- Holds 4 mL of protein sample in a capped tube, 8 mm below its lip, with a readable scale. 500,000 a year.
- Heights are from the tube's rim, a ring 15.1 to 16.9 mm in diameter. Bore 14.9 mm, narrowing to 13.6 at −66. Keep above −68.
- Cap: 1.5 mm foam liner, face at +2.3, wants 25 to 40% squeeze; 17.2 mm passage below it.
- Two finished polycarbonate filter panels form the side walls. Inner faces are 1.9 mm from the axis at −49.5, each leaning 1° outward going up. Inner tongue 9.8 × 27.8 × 1.2 mm, centred at −50; narrower plate behind, 7.6 mm wide. Windows end at −61.6; 40 to 120 µL must stay below, within reach of a gel-loading tip.
- Spun shut at 5,000 × g, swinging, or at 25° to 45° with the scale facing outward: 455 N downward, 2.7 MPa at the foot. Air returns from the tube; sample must not escape.
- Lifted out by gloved fingers.

Polycarbonate fuses to the panels, so I mould the body round them. It closes behind their tongues, and pressure seats each panel against the frame.

A 2.7 mm flange squeezes the liner 0.4 mm, or 27%. At 16.9 mm across it passes the cap and bears 10 MPa on the rim. Notches 0.8 mm deep give fingers a hold.

The slot tapers with the panels, 4.4 mm wide at the top and 3.3 mm at the floor. Its last 3.3 mm, below the windows, keeps about 97 µL in a swinging rotor, and at least 45 µL at 25° with the scale outward. With a panel outward it would keep only about 20 µL at 25°, and the funnel would hold sample back, so the user must turn the scale outward in an angled rotor. Bowed front and back walls are 1.3 to 1.85 mm thick at the middle. Above, a 33° funnel joins a reservoir of 11.5 to 12.2 mm bore.

Air rises through a hole inside the rim contact, then follows a groove 140° round the flange's top to a notch in the lip. In a 25° rotor one end always stays above the sample. The hole thins the barrel beside the flange, so that spot needs a spin test.

CAD program (CadQuery, mm):

```python
"""Insert body. Its foot is at z = 0, 66 mm below the tube's rim; FOOT_Z and LINER_Z count from the tube's tip."""

from math import cos, radians, sin, sqrt, tan
import cadquery as cq

LENGTH = 122
LEAD_IN, CORNER_R, DRAFT = 0.5, 0.5, 2
CAP_TOP = 1.2
LINER_T = 1.5
SQUEEZE = 0.4
LINER_Z = LENGTH - CAP_TOP - LINER_T
FOOT_Z = 51
INSERT_L = LINER_Z + SQUEEZE - FOOT_Z
FLANGE_D, FLANGE_T, FLANGE_R = 16.9, 2.7, 0.3  # passes the crests of the cap's thread
NOTCH_DEPTH, NOTCH_H, NOTCH_DROP = 0.8, 1.2, 1.4  # two finger notches in the flange's edge
BARREL_D, SHOULDER_D, SHOULDER_H, SHOULDER_CHAMFER = 14.5, 13.5, 30.2, 0.6
RESERVOIR_D, LIP_D, LIP_BREAK = 11.5, 12.2, 0.25
FUNNEL_D, FUNNEL_LOW, FUNNEL_TOP = 3.6, 30, 32.6
CHAMBER_DEPTH, CHAMBER_BOW = 13, 2.3  # front to back
SLOT_DEPTH, SLOT_BOW, POCKET_R, FLOOR_T = 10.4, 0.5, 0.8, 1.1
VENT_W, VENT_H, VENT_CIRCLE, VENT_ARC, VENT_TAIL = 0.7, 0.8, 14.4, 140, 2.5
WALL_X = 1.9
WINDOW_L = 24.2
SILL_H = 4.4
PANEL_BACK, PANEL_TOP, FRAME, LEAN = 3.1, 29.4, 3, 1  # panel and frame bear three times the spin's pressure
PANEL_W, PANEL_L, PANEL_R = 7.6, 26.8, 0.5
TONGUE_W, TONGUE_L, TONGUE_T, TONGUE_R = 9.8, 27.8, 1.2, 1  # the body is moulded round the tongue, and the pressure seats it there
HEAD_D, HEAD_H, SWEEP_H, SWEEP_R = 13.3, 24.2, 20.8, 4.5
FINS, FIN_PITCH, FIN_GAP, FLUTE_ARC, FLUTE_SIDE = 4, 2.1, 1, 56, 0.4
WINDOW_H = SILL_H + WINDOW_L / 2
PANEL_MID = PANEL_TOP - PANEL_L / 2 - WINDOW_H
TUBE_D = 17
TICK_W, TICK_DEPTH = 0.3, 0.15
WHOLE = (1.3, 3.9)
SHORT = (2.1, 3.9)
INSERT_TICKS = [(h, *SHORT) for h in (4.4, 7.2, 10, 15.2)]  # 0.1, 0.2, 0.3 and 0.5 mL
INSERT_TICKS += [(h, *WHOLE) for h in (26.8, 39, 48, 57)]  # 1 to 4 mL
RIGHT = cq.Plane((WALL_X, 0, WINDOW_H), (0, 1, 0), (cos(radians(LEAN)), 0, -sin(radians(LEAN)))).location
SIDES = [RIGHT, cq.Location((0, 0, 0), (0, 0, 1), 180) * RIGHT]


def across(level, height):
    """How far from the insert's axis a level of the window lies at that height."""
    return WALL_X + level / cos(radians(LEAN)) + (height - WINDOW_H) * tan(radians(LEAN))


def corner(point):
    return cq.selectors.NearestToPointSelector((*point, 0))


def polar(radius, angle):
    return radius * cos(radians(angle)), radius * sin(radians(angle))


def bowed(x, depth, bow, height=0):
    """A section with flats at -x and x, and a bowed front and back."""
    y = depth / 2 - bow
    return (
        cq.Workplane("XY", origin=(0, 0, height))
        .moveTo(-x, -y)
        .threePointArc((0, -depth / 2), (x, -y))
        .lineTo(x, y)
        .threePointArc((0, depth / 2), (-x, y))
        .close()
    )


def ticks(blank, marks):
    """What is engraved from the front of a solid blank. A tick runs out at its outer end, so that it also draws sideways."""
    skin = cq.Workplane("XY")
    for height, inner, outer in marks:
        ray = cq.Edge.makeLine(cq.Vector(outer, -TUBE_D, height), cq.Vector(outer, 0, height))
        front = max(-vertex.Y for vertex in ray.intersect(blank.val()).Vertices())
        skin = skin.union(
            cq.Workplane("XZ", origin=(0, -front, height))
            .rarray(2 * inner + TUBE_D, 1, 2, 1)
            .rect(TUBE_D, TICK_W)
            .extrude(TUBE_D)
        )
    return skin.cut(blank.translate((0, TICK_DEPTH, 0)))


def plate(width, length, radius, thickness):
    """A drafted plate with rounded corners."""
    outline = cq.Sketch().rect(width, length).vertices().fillet(radius)
    return cq.Workplane("XY", origin=(0, PANEL_MID, 0)).placeSketch(outline).extrude(thickness, taper=DRAFT)


def panel_blank():
    """Lies along y, with the window's middle at the origin and the slot's wall at z = 0."""
    top, axis = PANEL_TOP - WINDOW_H, -across(0, HEAD_H)
    crest = axis + HEAD_D / 2
    # fluted head, which sweeps down into the plate
    head = cq.Workplane("XZ", origin=(0, top, axis)).circle(HEAD_D / 2).extrude(PANEL_L)
    flutes = (
        cq.Workplane("XZ", origin=(0, top, axis))
        .polarArray(HEAD_D / 2, 90 - FLUTE_ARC / 2, FLUTE_ARC, FINS)
        .polygon(4, FLUTE_SIDE * sqrt(2))
        .extrude(PANEL_L)
    )
    start, end = (SWEEP_H - WINDOW_H, PANEL_BACK), (HEAD_H - WINDOW_H, crest)
    sweep = (
        cq.Workplane("YZ")
        .moveTo(*start)
        .radiusArc(end, -SWEEP_R)
        .lineTo(end[0], HEAD_D)
        .lineTo(-PANEL_L, HEAD_D)
        .lineTo(-PANEL_L, PANEL_BACK)
        .close()
        .extrude(PANEL_W, both=True)
    )
    blank = plate(PANEL_W, PANEL_L, PANEL_R, HEAD_D / 2).intersect(head.cut(flutes)).cut(sweep)
    # gaps that leave the head as fins
    gap_h = HEAD_D / 2
    low, high = FIN_GAP / 2, FIN_GAP / 2 + gap_h * tan(radians(DRAFT))
    gap = (
        cq.Workplane("XZ", origin=(0, top, PANEL_BACK))
        .polyline([(-low, 0), (low, 0), (high, gap_h), (-high, gap_h)])
        .close()
        .extrude(PANEL_L)
    )
    for i in range(FINS - 1):
        blank = blank.cut(gap.translate(((i - (FINS - 2) / 2) * FIN_PITCH, 0, 0)))
    # tongue
    return blank.union(plate(TONGUE_W, TONGUE_L, TONGUE_R, TONGUE_T))


def insert_blank():
    top = SHOULDER_H + SHOULDER_CHAMFER
    rise = across(FRAME, 0) * tan(radians(LEAN))
    low, high = across(FRAME, rise), across(FRAME, top)
    shoulder, neck = (SHOULDER_D / 2, SHOULDER_H), INSERT_L - FLANGE_T
    # chamber: bowed front and back, leaning flats round the panels, draft under the foot
    flats = (
        cq.Workplane("XZ")
        .polyline([(-low, rise), (0, 0), (low, rise), (high, top), (-high, top)])
        .close()
        .extrude(CHAMBER_DEPTH, both=True)
    )
    chamber = bowed(high, CHAMBER_DEPTH, CHAMBER_BOW).extrude(top).intersect(flats)
    # reservoir and flange
    half = (
        cq.Sketch()
        .polygon([(0, SHOULDER_H), shoulder, (BARREL_D / 2, neck), (FLANGE_D / 2, neck),
                  (FLANGE_D / 2, INSERT_L), (0, INSERT_L), (0, SHOULDER_H)])
        .vertices(corner(shoulder))
        .chamfer(SHOULDER_CHAMFER)
        .reset()
        .vertices(corner((BARREL_D / 2, neck)))
        .fillet(FLANGE_R)
        .reset()
    )
    blank = chamber.union(cq.Workplane("XZ").placeSketch(half).revolve(360, (0, 0, 0), (0, 1, 0)))
    # finger notches
    notch = cq.Workplane("XY").box(2 * NOTCH_DEPTH, 2 * FLANGE_D, NOTCH_H).edges("|Y").fillet(CORNER_R)
    for x in (-FLANGE_D / 2, FLANGE_D / 2):
        blank = blank.cut(notch.translate((x, 0, INSERT_L - NOTCH_DROP)))
    return blank


def insert_room():
    floor, inlet, outlet = (RESERVOIR_D / 2, FUNNEL_TOP), 90 - VENT_ARC / 2, 90 + VENT_ARC / 2
    # slot between the panels; its foot is the dead-stop pocket
    drop = FUNNEL_TOP - FLOOR_T
    mouth = bowed(across(0, FUNNEL_TOP), SLOT_DEPTH, SLOT_BOW, FUNNEL_TOP).val()
    foot = mouth.offset2D(-drop * tan(radians(LEAN)), "intersection")[0].moved(cq.Location((0, 0, -drop)))
    slot = cq.Workplane(obj=cq.Solid.makeLoft([mouth, foot])).faces("<Z").edges().fillet(POCKET_R)
    # reservoir with its funnel floor and lead-in
    half = (
        cq.Sketch()
        .polygon([(0, FUNNEL_LOW), (FUNNEL_D / 2, FUNNEL_LOW), floor, (LIP_D / 2, INSERT_L - LEAD_IN),
                  (LIP_D / 2 + LIP_BREAK, INSERT_L), (0, INSERT_L), (0, FUNNEL_LOW)])
        .vertices(corner(floor))
        .fillet(CORNER_R)
        .reset()
    )
    room = slot.union(cq.Workplane("XZ").placeSketch(half).revolve(360, (0, 0, 0), (0, 1, 0)))
    # vent: displaced air rises through the flange at one end of the groove, and crosses the lip at the other
    inside, outside = (VENT_CIRCLE - VENT_W) / 2, (VENT_CIRCLE + VENT_W) / 2
    groove = (
        cq.Workplane("XY", origin=(0, 0, INSERT_L))
        .moveTo(*polar(outside, inlet))
        .threePointArc(polar(outside, 90), polar(outside, outlet))
        .tangentArcPoint(polar(inside, outlet), relative=False)
        .threePointArc(polar(inside, 90), polar(inside, inlet))
        .tangentArcPoint(polar(outside, inlet), relative=False)
        .close()
        .extrude(-VENT_H)
    )
    crossing = (
        cq.Workplane("XY", origin=(0, 0, INSERT_L))
        .moveTo(*polar(VENT_CIRCLE / 4, inlet))
        .slot2D(VENT_CIRCLE / 2 + VENT_W, VENT_W, inlet)
        .extrude(-VENT_H)
    )
    under = (*polar(VENT_CIRCLE / 2, outlet), INSERT_L - FLANGE_T)
    riser = cq.Workplane("XY", origin=under).circle(VENT_W / 2).extrude(FLANGE_T)
    tail = cq.Solid.makeCone(VENT_W / 2, VENT_W / 4, VENT_TAIL, cq.Vector(*under), cq.Vector(0, 0, -1))
    return room.union(groove.union(crossing)).union(riser).union(tail)


blank, room, panel = insert_blank(), insert_room(), panel_blank()
body = blank.cut(ticks(blank, INSERT_TICKS)).cut(room)
for side in SIDES:
    body = body.cut(cq.Workplane(obj=panel.val().moved(side)))

result = body
```
